When a drone's arm slides onto its frame, four power contacts and one signal plug must mate. Design the insulator that holds the arm's half.

Datum: the mating face, z = 0, depth behind it. The insulator enters a 56 mm bore from the front and stops on a step at z = −20, where the bore narrows to 44 mm. Two M4 screws come in from left and right at z = −10.

The frame's insulator ends 3 mm ahead of the face; its sockets lie at ±10 mm up and ±9 mm sideways, 3 mm deeper, with the signal socket in the centre. Each power contact has an 8 mm pin, 21 mm long, on a 10 mm body, 17 mm long, with a soldered lead behind. The signal plug has a 9 mm body and a 10 mm flange.

Voltage reaches 101 V; each contact carries 66 A steadily and 158 A for seconds. Mating pushes the contacts backward, unplugging pulls them forward. Quantity: 48 a year.

Hot contacts must stay in line, so I use phenolic laminate: it insulates and does not soften as a thermoplastic does when a lead is soldered or a contact runs warm. At 48 a year it is turned and drilled from stock, with no mould.

The disc is 55.8 mm across and 20 mm thick, a free fit in the bore that fills the depth to the step. The step takes the push of mating, and two M4 threads hold the disc against the pull.

Each contact goes in from behind through a 10.2 mm bore and stops on a 3 mm front wall with an 8.5 mm hole. Unplugging therefore pulls its shoulder against solid material, not only against the potting. The pin stands 18 mm proud.

A 9.2 mm centre hole takes the signal plug from the front. The thinnest wall between it and a power bore is 3.75 mm. Both outer edges have 0.5 mm chamfers, so the disc starts easily.

The part in build123d (millimetres):

```python
"""Arm connector."""

from build123d import *

PITCH = {3: 0.5, 4: 0.7, 5: 0.8, 6: 1, 8: 1.25}
CORE = {3: 2.5, 4: 3.3, 5: 4.2, 6: 5, 8: 6.8}
LEAD_IN = 0.5
GLUE = 0.2
ROOT_END = 662
SPIGOT_D = 56
MATE_GAP = 3
MATE_END = 685
MATE_SCREW_AT = (641, 675)
MATE_THREAD = 11.5
POLE_Y, POLE_Z, POLE_WALL, POLE_HOLE = 9, 10, 3, 8.5  # each contact's shoulder stops behind this wall, and its pin passes through the hole
BULLET_BODY = 10
MINI_BODY = 9
DOWN = (Align.CENTER, Align.CENTER, Align.MAX)
BOTH = (1, -1)


def facing(at, way):
    """A place whose z axis points that way."""
    return Plane(at, z_dir=way).location


def drilled(d, depth):
    Cylinder(d / 2, depth, align=DOWN, mode=Mode.SUBTRACT)


def tapped(m, depth):
    """A blind thread, drilled three pitches deeper."""
    drilled(m, depth)
    drilled(CORE[m], depth + 3 * PITCH[m])


def edge_threads(taps):
    for at, way, m, depth in taps:
        with Locations(facing(at, way)):
            tapped(m, depth)


POLES_AT = [(a * POLE_Z, b * POLE_Y) for a in BOTH for b in BOTH]
ARM_HALF = (SPIGOT_D - GLUE, MATE_END - ROOT_END - MATE_GAP)
ARM_TAPS = [((0, side * ARM_HALF[0] / 2, ROOT_END + MATE_GAP - MATE_SCREW_AT[1]), (0, side, 0), 4, MATE_THREAD) for side in BOTH]


def insulator(d, length, taps):
    """Its mating face is z = 0. Four contacts are potted in from behind, up to its front wall; the signal connector is bonded in from the front."""
    with BuildPart() as part:
        Cylinder(d / 2, length, align=DOWN)
        chamfer(part.edges().filter_by(GeomType.CIRCLE), LEAD_IN)
        drilled(MINI_BODY + GLUE, length)
        with Locations(*POLES_AT):
            CounterSinkHole(POLE_HOLE / 2, POLE_HOLE / 2 + LEAD_IN, length, 90)
            with Locations((0, 0, -POLE_WALL)):
                drilled(BULLET_BODY + GLUE, length)
        edge_threads(taps)
    return part.part


result = insulator(*ARM_HALF, ARM_TAPS)
```
